Design the foot of a cup magazine, 100 a year. Cups 32 mm across and 25 high stack on the z axis; z = 0 is the table's top.

- **Tube above:** 40 outside, 34 bore, with its lower end at z = 78.
- **Table:** two M5 screws from below at x = 22, y = ±23. A slot 16 wide, from x = 41.5 outward, clears the lower nut's corners.
- **Air cylinders:** on a plate 60 wide and 70 high, with its inner face at x = 51 and M5 screws at y = ±22, z = 27 and 62. Two nuts, 22 across flats and 6 thick, stand on that face at z = 12.5 and 42. So do 12 mm pushers, which act towards −x with 100 N. The cylinders' M16 noses pass through the nuts and end at x = 43.
- **Sensors:** two M12 × 1 barrels from +y, at x = 0, z = 12.5 and 62.5, with faces at y = 18.

The lower pusher sends the lowest cup out towards −x while the upper one clamps the second. Cups must never catch. Stay within x = −40 and y = ±35.

Tube, pushers and sensors must all line up on one stack, so I make one block: 6061-T6, sawn oversize, milled to 83 × 60 × 92 mm and powder-coated outside. Bores, tunnel, pocket and threads are masked: a coat of 0.08 mm would take 0.16 of the tube's 0.2 mm play and clog the sensors' fine threads.

From above, a 40.2 mm seat, 14 mm deep, takes the tube, and an M4 set screw holds it. Below it the cups run in a 33 mm bore. Its 0.5 mm lead-in opens to 34 mm, the tube's own bore, so no ledge catches a cup.

The lowest cup leaves through a tunnel milled from below, 33 wide and 27 high. That gives it 2 mm over its top, and the tunnel's round end matches the bore.

In the cylinder face a pocket, 28 wide and 9.5 deep, clears both nuts and, by 1.5 mm, the cylinders' noses. From there 14 mm holes guide the pushers in with 1 mm all round. The pocket leaves at least 5.5 mm of wall to each M5 thread.

The sensor threads run in to y = 14, so they open into the bore and the sensors see the cups directly.

The part in build123d (millimetres):

```python
"""Feeder block. Holds the tube and the cylinder plate; the lowest cup leaves through its tunnel."""

from itertools import product as combinations
from build123d import *

def pm(size, middle=0):
    """Both sides of a middle."""
    return middle - size, middle + size


def grid(xs, ys, zs):
    """Every point with one of these x, y and z."""
    return list(combinations(*(v if isinstance(v, (tuple, list)) else (v,) for v in (xs, ys, zs))))


UP = (0, 0, 1)
DOWN = (0, 0, -1)
RIGHT = (1, 0, 0)
BACK = (0, 1, 0)
PITCH = {3: 0.5, 4: 0.7, 5: 0.8, 6: 1, 8: 1.25, 10: 1.5, 12: 1, 16: 1.5}  # M12 and M16 are the fine threads of sensors and cylinders
RUN_OUT = 2  # pitches of tap drill beyond a blind thread
LEAD_IN = 0.5  # chamfer of seats, spigots and shaft ends
CUP = 32
CUP_H = 25
CUP_ROOM = 33
ROUND_STROKES = {"Long": 70, "Short": 10}
ROUND_ROD_OUT = 30
ROD_THREAD = 10
PUSHER = (12, 16)
HOLDER_SPARE = 3  # a holder's stroke would end so far inside a centred workpiece
FEEDER_SHOULDER = CUP / 2 + ROUND_ROD_OUT - ROD_THREAD + PUSHER[1] + ROUND_STROKES["Short"] - HOLDER_SPARE
CYLINDER_PLATE, CYLINDER_PLATE_SCREWS = (8, 70), (pm(22), (27, 62))  # thickness and height
FEEDER_BLOCK, FEEDER_BLOCK_SCREWS, FEEDER_TUBE, TUBE_SEAT = ((-32, FEEDER_SHOULDER - CYLINDER_PLATE[0]), 30, 92), grid(22, pm(23), 0), (40, 34, 173), 14
FEEDER_PUSHERS = {"ejector": ("Long", CUP_H / 2), "holder": ("Short", 2 * CUP_H - 8)}
NUT_ROOM = (28, 58, 9.5)
FEEDER_SENSORS = (CUP_H / 2, 2.5 * CUP_H)
HIGH = (Align.CENTER, Align.CENTER, Align.MAX)


def facing(point, way):
    """A place at the point whose z looks that way."""
    return Plane(point, x_dir=BACK if abs(Vector(way).X) > 1e-9 else RIGHT, z_dir=way).location


def block(x, y, z, mode=Mode.ADD):
    """A box between two x, two y and two z."""
    with Locations([tuple(sum(span) / 2 for span in (x, y, z))]):
        Box(*(abs(b - a) for a, b in (x, y, z)), mode=mode)


def holes(points, way, diameter, depth):
    """Holes from the points, in a face that looks that way."""
    with Locations([facing(p, way) for p in points]):
        Cylinder(diameter / 2, depth, align=HIGH, mode=Mode.SUBTRACT)


def tapped(points, way, size, depth):
    """Blind threads, with the tap drill's run-out."""
    holes(points, way, size, depth)
    holes(points, way, size - PITCH[size], depth + RUN_OUT * PITCH[size])


def seat(point, way, diameter, depth, fit=True):
    """A milled bore, with a lead-in unless fit is False."""
    with Locations(facing(point, way)):
        Cylinder(diameter / 2, depth, align=HIGH, mode=Mode.SUBTRACT)
        if fit:
            Cone(diameter / 2, diameter / 2 + LEAD_IN, LEAD_IN, align=HIGH, mode=Mode.SUBTRACT)


def pocket(point, way, size, radius, depth):
    """A rectangular pocket with round corners."""
    with BuildSketch(facing(point, way)) as shape:
        SlotOverall(max(size), min(size), 90 * (size[1] > size[0])) if 2 * radius >= min(size) else RectangleRounded(*size, radius)
    extrude(shape.sketch, -depth, mode=Mode.SUBTRACT)


xs, half, height = FEEDER_BLOCK
with BuildPart() as piece:
    block(xs, pm(half), (0, height))
    seat((0, 0, height), UP, FEEDER_TUBE[0] + 0.2, TUBE_SEAT, False)
    seat((0, 0, height - TUBE_SEAT), UP, CUP_ROOM, height - TUBE_SEAT - CUP_H - 2)  # its lead-in leaves no ledge under the wider tube
    pocket((-17, 0, 0), DOWN, (2 * 17 + CUP_ROOM, CUP_ROOM), CUP_ROOM / 2, CUP_H + 2)
    width, top, depth = NUT_ROOM
    pocket((xs[1], 0, top / 2 - 4), RIGHT, (width, top + 8), 6, depth)
    holes(grid(xs[1] - depth, 0, [z for _, z in FEEDER_PUSHERS.values()]), RIGHT, PUSHER[0] + 2, xs[1] - depth - 14)
    tapped(grid(xs[1], *CYLINDER_PLATE_SCREWS), RIGHT, 5, 10)
    holes(grid(0, half, FEEDER_SENSORS), BACK, 12, half - 14)
    holes([(0, half, height - TUBE_SEAT / 2)], BACK, 4, half - 19)
    tapped(FEEDER_BLOCK_SCREWS, DOWN, 5, 10)

result = piece.part
```
